A battery housing for 300 m depth needs an end lid that carries the cell stack and all connections. Positions are in mm from the lid's centre.

1. Housing flange: 228 outside, seal bore 152, opening to 154.2 at the face; twelve M8 threads on a 200 circle.
2. Outside: two power connectors, M24 × 1.5, at (-24, ±32); two M12 × 1.5 ports at (22, ±56).
3. Inside: an M10 rod on the axis holds the stack, about 30 kg, which is drawn out with the lid.
4. Also inside: a contactor on two M5 at (42, ±31), a fuse on two M5 at (-58, ±17), a relay on two M3 at (-30, ±15).
5. Sea pressure is 3 N/mm². Inside pressure never exceeds the outside by more than 0.7 bar.
6. The lid must come off without prying on the seal faces.
7. Eight a year.

Sea pressure pushes the lid onto its flange, so the plate has to resist bending more than the bolts have to hold. An 18 mm disc with a 14 mm spigot is 32 mm thick over the opening. Simply supported at 77 mm radius it sees 1.24 × 3 × 77² / 32² = 22 N/mm², which leaves ample room for the port holes in 6061-T6.

Two O-rings of 3 mm cord seal it, one in the face and one round the spigot. The spigot is 151.8 mm in a 152 mm bore. These turned surfaces make it a lathe part, drilled and tapped afterwards and then anodised.

The connector holes go right through. All inner threads are blind, and the M10 for the rod leaves about 7 mm of metal to the sea. Two extra M8 threads on the bolt circle let the lid's own screws jack it off.

The model, in CadQuery:

```python
"""Rear lid."""

import math
import cadquery as cq

PITCH = {3: 0.5, 4: 0.7, 5: 0.8, 6: 1, 8: 1.25, 10: 1.5, 12: 1.75, 16: 2}  # metric coarse
CLEAR = {3: 3.4, 4: 4.5, 5: 5.5, 6: 6.6, 8: 9, 10: 11, 12: 13.5, 16: 17.5}
DEEP = {3: 8, 4: 10, 5: 12, 6: 14, 8: 18, 10: 24, 12: 28, 16: 32}  # usual depth of a blind thread
PORT_DEEP = {12: 16, 16: 14, 24: 18}
FINE = 1.5  # pitch of all ports and connector threads, ISO 261 fine
LARGE_CORD, LARGE_GROOVE, LARGE_DEPTH = 3, 4, 2.3  # O-rings of the pressure housings, squeezed 23 %
polar = lambda r, angle: (r * math.cos(math.radians(angle)), r * math.sin(math.radians(angle)))
FLANGE_D = 228
LID_T = 18
LID_SPIGOT = 14
LID_PLUG = 151.8
LID = [(0, -LID_SPIGOT), (LID_PLUG / 2 - 1, -LID_SPIGOT), (LID_PLUG / 2, -LID_SPIGOT + 1), (LID_PLUG / 2, -10),
       (147.4 / 2, -10), (147.4 / 2, -6), (LID_PLUG / 2, -6), (LID_PLUG / 2, 0),
       (FLANGE_D / 2 - 0.5, 0), (FLANGE_D / 2, 0.5), (FLANGE_D / 2, LID_T - 1.5), (FLANGE_D / 2 - 1.5, LID_T), (0, LID_T)]
LID_SEAL = 168
LID_BOLT_R = 100
STACK_DEEP = 18
LID_BOLTS = [polar(LID_BOLT_R, 30 * k) for k in range(12)]
JACK_HOLES = [polar(LID_BOLT_R, a) for a in (105, 285)]  # two of its own screws push a lid off its seal
LID_POWER, LID_SIGNAL = [(-24, 32), (-24, -32)], [(22, 56), (22, -56)]  # plus, then minus
RELAY_AT = (-30, 0)
RELAY_EARS = 15
CONTACTOR_AT = (42, 0)
CONTACTOR_EARS = 31
FUSE_AT = (-58, 0)
FUSE_EARS = 17


def half(points):
    """The solid turned from the (radius, z) points of a half section."""
    return cq.Workplane("XZ").polyline(points).close().revolve(360, (0, 0, 0), (0, 1, 0))


def tapped(d, depth=0):
    """The room of a blind tapped hole that runs down from z = 0: the drill goes three pitches further."""
    depth = depth or DEEP[d]
    core, floor = d - PITCH[d], depth + 3 * PITCH[d]
    return half([(0, -floor - 0.3 * core), (core / 2, -floor), (core / 2, -depth), (d / 2, -depth), (d / 2, 0), (0, 0)]).val()


def sink(body, room, points):
    """Takes a hole's room out of the inner face of the lid, at each point."""
    return (
        body.faces("<Z").workplane(origin=(0, 0, -LID_SPIGOT))
        .pushPoints(points)
        .eachpoint(lambda at: room.moved(at), combine="cut")
    )


def lid():
    seal_groove = (
        cq.Workplane("XY")
        .circle((LID_SEAL + LARGE_CORD + LARGE_GROOVE) / 2)
        .circle((LID_SEAL + LARGE_CORD - LARGE_GROOVE) / 2)
        .extrude(LARGE_DEPTH)
    )
    return (
        half(LID)
        .cut(seal_groove)
        .faces(">Z").workplane(origin=(0, 0, LID_T))
        .pushPoints(LID_BOLTS).hole(CLEAR[8], LID_T)
        .faces(">Z").workplane(origin=(0, 0, LID_T))
        .pushPoints(JACK_HOLES).hole(8, LID_T)  # M8
    )


CONTACTOR_SCREWS = [(CONTACTOR_AT[0], s * CONTACTOR_EARS) for s in (-1, 1)]
FUSE_SCREWS = [(FUSE_AT[0], s * FUSE_EARS) for s in (-1, 1)]
RELAY_SCREWS = [(RELAY_AT[0], s * RELAY_EARS) for s in (-1, 1)]

cap = (
    lid()
    .faces(">Z").workplane(origin=(0, 0, LID_T))
    .pushPoints(LID_POWER).cboreHole(24 - FINE, 24, PORT_DEEP[24])
    .faces(">Z").workplane(origin=(0, 0, LID_T))
    .pushPoints(LID_SIGNAL).cboreHole(12 - FINE, 12, PORT_DEEP[12])
)
cap = sink(cap, tapped(10, STACK_DEEP), [(0, 0)])
cap = sink(cap, tapped(5), CONTACTOR_SCREWS + FUSE_SCREWS)
cap = sink(cap, tapped(3), RELAY_SCREWS)

result = cap
```
